- Winds the two opposed cords that move one wrist axis of a robot hand: as one winds in, the other pays out.
- Datum: the servo horn's face, z = 0. The horn is 16 mm across, with four M2 holes on a 12 mm circle. The screws' heads are 4 mm.
- A ball bearing, 4 mm bore and 4 mm wide, supports the far end from z = 13.4 to 17.4.
- Cords: 0.8 mm braided polyethylene. They leave at z = 4.2 and z = 11.8, on opposite sides, towards sheath stops 3.5 mm from the axis.
- Travel: 14.5 mm of cord from end to end.
- The servo gives up to 0.55 N m. The joint needs at least 110 N of cord pull at 0.37 N m.
- No cord may run over a knot.
- 40 a year.

The pull sets the drum: 0.37 N m / 110 N allows a winding radius of 3.36 mm. A 5.8 mm drum with 0.8 mm cord gives 3.3 mm, in line with the stops. At 0.55 N m the pull is 167 N. On the horn alone, the outer cord would load the servo with 167 × 0.0118 = 2 N m of bending, so a 3.98 mm journal runs in the far bearing.

I turn it from 6061-T6 bar. Nylon would be weak at this diameter, with cord holes through it.

The travel is 14.5 / 20.7 = 0.7 of a turn. Each cord has one whole turn at mid-range, so never less than about 235° stays on the drum. Its groove is 2.4 mm wide, three cords.

Each cord crosses the core by a slanted 1.2 mm eye and is knotted in a pocket in the 4.4 mm collar between the grooves, where no cord runs. The core is 7.8 mm across and just clears the screw heads on the 1.4 mm disc. The edges are tumbled round for the cord.

The part in FreeCAD (millimetres):

```python
"""Wrist spool. A disc on the servo's horn, a groove for each cord, and a journal. A cord has one whole turn on the drum at mid-range, and never less than 235 degrees;
it goes through the core by an eye of its own, and its knot lies sunk in the collar, where no cord runs.
The horn's face, the brief's z = 0, is at z = 10.1 here."""

import math
import FreeCAD as App
import Part
from FreeCAD import Vector

SMALL_CLEAR = 2.2
F684 = (4, 9, 4, 10.3, 1)
WRIST_CORD = 0.8
WRIST_CORD_HOLE = 1.2
WRIST_KNOT_HOLE = 2.6
SERVO_DOWN = 15.9
DRUM = 5.8
WRIST_SERVO = (34, 20, 23)
HORN = (16, 3)
HORN_PCD = 12
WRIST_FACE = WRIST_SERVO[2] - SERVO_DOWN
HORN_FACE, SPOOL_DISC, WRIST_SPOOL_D, WRIST_GROOVE, EYE_EDGE = WRIST_FACE + HORN[1], 1.4, 7.8, 2.4, 0.3
SPOOL_MID, EYE_OFF, KNOT_OFF, KNOT_DEPTH = 18.1, 3, 0.2, 2.6  # the collar between the two grooves; how far from its middle a cord's eye and knot lie
SPOOL_END, JOURNAL_Z, JOURNAL_PLAY = 23.3, 23.5, 0.02
FAR = 60


def sin(degrees):
    return math.sin(math.radians(degrees))


def cos(degrees):
    return math.cos(math.radians(degrees))


def boss(start, end, diameter):
    along = end - start
    return Part.makeCylinder(diameter / 2, along.Length, start, along)


def hole(shape, start, end, diameter):
    return shape.cut(boss(start, end, diameter))


def seat(shape, mouth, end, diameter, lead_in=0.3):
    """A bore with a lead-in chamfer at its mouth."""
    shape = hole(shape, mouth, end, diameter)
    return shape.cut(Part.makeCone(diameter / 2 + lead_in, diameter / 2, lead_in, mouth, end - mouth))


def groove(shape, centre, axis, floor, rim, width):
    """A cord groove round an axis."""
    base = centre - axis * (width / 2)
    ring = Part.makeCylinder(rim, width, base, axis).cut(Part.makeCylinder(floor, width, base, axis))
    return shape.cut(ring)


HORN_SCREWS = [(HORN_PCD / 2 * cos(a), HORN_PCD / 2 * sin(a)) for a in range(0, 360, 90)]


def wrist_eye(side):
    """The two ends of a wrist cord's way through its spool: the eye on the drum, and the mouth of the knot's pocket in the collar."""
    return Vector(0, -side * DRUM / 2, SPOOL_MID - side * EYE_OFF), Vector(0, side * WRIST_SPOOL_D / 2, SPOOL_MID + side * KNOT_OFF)


def wrist_groove(side):
    return SPOOL_MID - side * (EYE_OFF + WRIST_CORD / 2)


journal, end = F684[0] - JOURNAL_PLAY, JOURNAL_Z + F684[2]
disc = boss(Vector(0, 0, HORN_FACE), Vector(0, 0, HORN_FACE + SPOOL_DISC), HORN[0])
drum = boss(Vector(0, 0, HORN_FACE), Vector(0, 0, SPOOL_END), WRIST_SPOOL_D)
pin = boss(Vector(0, 0, SPOOL_END), Vector(0, 0, end), journal)
pin = pin.makeChamfer(0.3, [e for e in pin.Edges if e.CenterOfMass.z > end - 0.01])
part = disc.fuse(drum).fuse(pin).removeSplitter()
for side in (-1, 1):
    part = groove(part, Vector(0, 0, wrist_groove(side)), Vector(0, 0, 1), DRUM / 2, WRIST_SPOOL_D, WRIST_GROOVE)
for side in (-1, 1):
    eye, mouth = wrist_eye(side)
    along = mouth - eye
    along.normalize()
    part = hole(part, eye - along * 2, eye, WRIST_CORD_HOLE + 2 * EYE_EDGE)
    part = seat(part, eye, mouth, WRIST_CORD_HOLE, EYE_EDGE)
    part = hole(part, mouth + along, mouth - along * KNOT_DEPTH, WRIST_KNOT_HOLE)
    # the drill's point
    part = part.cut(Part.makeCone(WRIST_KNOT_HOLE / 2, 0, 0.3 * WRIST_KNOT_HOLE, mouth - along * KNOT_DEPTH, along * -1))
for x, y in HORN_SCREWS:
    part = hole(part, Vector(x, y, 0), Vector(x, y, FAR), SMALL_CLEAR)

result = part.removeSplitter()
Part.show(result)
```
